In a telescoping shaft, a square tube slides inside a round one. This part guides the square tube's inner end.
- Round tube: carbon, 61 mm bore.
- Square tube: aluminium, 40 × 40 with 3 mm corner radii, extruded, so its size scatters. It passes through the part and ends level with its face.
- At that face lies a metal flange, 59.5 in diameter and 5 thick, with four countersunk M3 holes on a 50.5 circle, in line with the middles of the square's sides.
- Foam buffers press on the other face with up to 2 kN when the telescope reaches full length. The flange backs the part.
- Dry sliding on carbon, without lubricant, at 5 to 40 °C.
- Other parts carry the shaft's torque.
- 60 a year.

Sliding dry on carbon calls for a plastic, and acetal turns well from bar. The outside is 60.7, 0.3 under the bore. A 20 K rise takes about 0.13 mm of that, so it stays free in a warm hall.

The square hole is 40.5, which takes up the extrusion's scatter and keeps the torque off the acetal. That leaves 10 mm of wall at the middles of the sides, where the four M3 threads go, and about 3 mm at the corners.

The piece is a plain ring 15 long and lies flat on the flange. The buffers' 2 kN only presses it: 2,000 N over 1,250 mm² is 1.6 MPa. The screws hold it in place and carry none of the blow. Edges are broken by 1 mm, so that it enters the tube easily.

The model, in FreeCAD:

```python
"""Piston. It guides the square tube's end, and lies flat on the metal flange.

Heights count from the centre of the shaft's joint at the square tube's other end:
the flange lies at z = 551, and the buffers press on the face at z = 536.
"""

import math
import FreeCAD as App
import Part
from FreeCAD import Vector

PITCH = {3: 0.5, 4: 0.7, 5: 0.8, 6: 1, 8: 1.25, 10: 1.5, 12: 1.75, 16: 2}
CORE = {3: 2.5, 4: 3.3, 5: 4.2, 6: 5, 8: 6.8, 10: 8.5, 12: 10.2, 16: 14}
SHELL_D = 65
SHELL_WALL = 2
SQUARE = 40
SQUARE_R = 3
SQUARE_TO = 551
PISTON_L = 15
SQUARE_PLAY = 0.5  # for the extruded tube's scatter
PISTON_CIRCLE = 50.5


def polar(radius, degrees):
    return radius * math.cos(math.radians(degrees)), radius * math.sin(math.radians(degrees))


def circle_of(diameter, count, first=0):
    return [polar(diameter / 2, first + k * 360 / count) for k in range(count)]


def point_of(d):
    return d / 2 / math.tan(math.radians(59))


def tapped(m, depth, top):
    """A thread; its core hole runs three pitches further."""
    down = Vector(0, 0, -1)
    core = depth + 3 * PITCH[m]
    thread = Part.makeCylinder(m / 2, depth, top, down)
    core_hole = Part.makeCylinder(CORE[m] / 2, core, top, down)
    point = Part.makeCone(CORE[m] / 2, 0, point_of(CORE[m]), top + down * core, down)
    return thread.multiFuse([core_hole, point]).removeSplitter()


SHELL_BORE = SHELL_D - 2 * SHELL_WALL
PISTON_SCREWS = circle_of(PISTON_CIRCLE, 4)

piston = Part.makeCylinder((SHELL_BORE - 0.3) / 2, PISTON_L, Vector(0, 0, SQUARE_TO - PISTON_L))
piston = piston.makeChamfer(1, [e for e in piston.Edges if isinstance(e.Curve, Part.Circle)])

side = SQUARE + SQUARE_PLAY
square = Part.makeBox(side, side, PISTON_L, Vector(-side / 2, -side / 2, SQUARE_TO - PISTON_L))
square = square.makeFillet(SQUARE_R, [e for e in square.Edges if e.BoundBox.ZLength > PISTON_L / 2])
piston = piston.cut(square)

for x, y in PISTON_SCREWS:
    piston = piston.cut(tapped(3, 8.5, Vector(x, y, SQUARE_TO)))

result = piston.removeSplitter()
Part.show(result)
```
